Background: this plate closes one end of a sheet router's table and carries the operator's controls. 120 a year.

Heights are from the floor; sideways positions are from the middle, seen from outside, right positive.
- It is held by the ends of two steel bars, with M6 screws at ±670, at heights 778 and 811. Heads may not stand out.
- The ends of the deck planks are flush with the bars, and their undersides are at 840.
- All controls sit at height 782. Main switch, 120 wide and 100 high, at 470, on two M4 screws 134 apart. Stop button at 320, reset button at 255 and USB socket at -40, each for a 22 mm hole. Keypad cradle at 130, on two M4 screws 126 apart. Cable gland M16 at 20. The gland and both buttons have threads 16 mm long, the USB socket 24 mm, and all are locked from behind.
- Someone may strike the stop button with 150 N.
- Wood dust; the plate is in plain view.

The plate spans 1,340 mm between its screws, and a blow on the stop button tries to bend it. Alone, 8 mm of aluminium would give about 12 mm. So the upper edge is at 845 mm, where the top 5 mm leans against the plank ends. The plate can then only twist, by about 0.25 mm at the button.

The thickness of 8 mm also sinks the countersunk M6 heads fully and gives the M4 screws 7 mm of thread, 1.75 diameters, so switch and cradle need no nuts behind.

It is laser cut from flat 6061 sheet, then drilled for the M4 threads, countersunk, tapped and powder coated black. The stop button is an emergency stop and needs yellow behind it, which the black coat does not give: a yellow disc, 60 mm across and 1 mm thick, is bought with the button and clamped under its collar. Plate and disc take 9 mm of the button's 16 mm thread, which leaves 7 mm to lock it from behind. There are no bends. The lower edge at 718 mm leaves 14 mm below the main switch. The outline runs out to blunt points 727 mm from the middle, with all corners rounded to 4 mm.

CAD program (CadQuery, mm):

```python
"""End plate with the operator's controls, drawn lying flat: x is the sideways position, y the height from the floor, and z points outward from the face that lies on the bars."""

import cadquery as cq

PAD_Y = 680
PAD_BAR = 20
END_PLATE_T = 8
END_PLATE_SIDE = [(690, 718), (727, 782), (645, 845)]  # sideways position and height of the corners at one end
STATION_Z, ISOLATOR_X, STATION_STOP_X, RESET_X, KEYPAD_X, KEYPAD_LEAD_X, USB_X = 782, 470, 320, 255, 130, 20, -40
ISOLATOR, KEYPAD = (100, 120, 80), (100, 170, 32)  # width, height, depth; the main switch is mounted turned by 90 degrees
CLEARANCE = {3: 3.4, 4: 4.5, 5: 5.5, 6: 6.6, 8: 9, 10: 11}
BUTTON_HOLE = 22.5  # the stop button also clamps a bought yellow disc, 60 across and 1 thick, under its collar


def about(size, middle=0):
    return middle - size / 2, middle + size / 2


end_plate_screws = [(x, y) for x in about(2 * PAD_Y - PAD_BAR) for y in (778, 811)]
buttons = [(x, STATION_Z) for x in (STATION_STOP_X, RESET_X, USB_X)]
isolator_screws = [(x, STATION_Z) for x in about(ISOLATOR[1] + 14, ISOLATOR_X)]
keypad_screws = [(x, STATION_Z) for x in about(KEYPAD[0] + 26, KEYPAD_X)]

end = (
    cq.Workplane("XY")
    .polyline(END_PLATE_SIDE + [(-x, y) for x, y in END_PLATE_SIDE[::-1]])
    .close()
    .extrude(END_PLATE_T)
    .edges("|Z")
    .fillet(4)
)

end = (
    end.faces(">Z")
    .workplane(origin=(0, 0, END_PLATE_T))
    .pushPoints(end_plate_screws)
    .cskHole(CLEARANCE[6], 2.24 * 6, 90)
)

# threads are plain, at their major diameter
end = (
    end.faces(">Z")
    .workplane(origin=(0, 0, END_PLATE_T))
    .pushPoints(buttons)
    .hole(BUTTON_HOLE)
    .pushPoints([(KEYPAD_LEAD_X, STATION_Z)])
    .hole(16.5)
    .pushPoints(isolator_screws + keypad_screws)
    .hole(4)
)

result = end
```
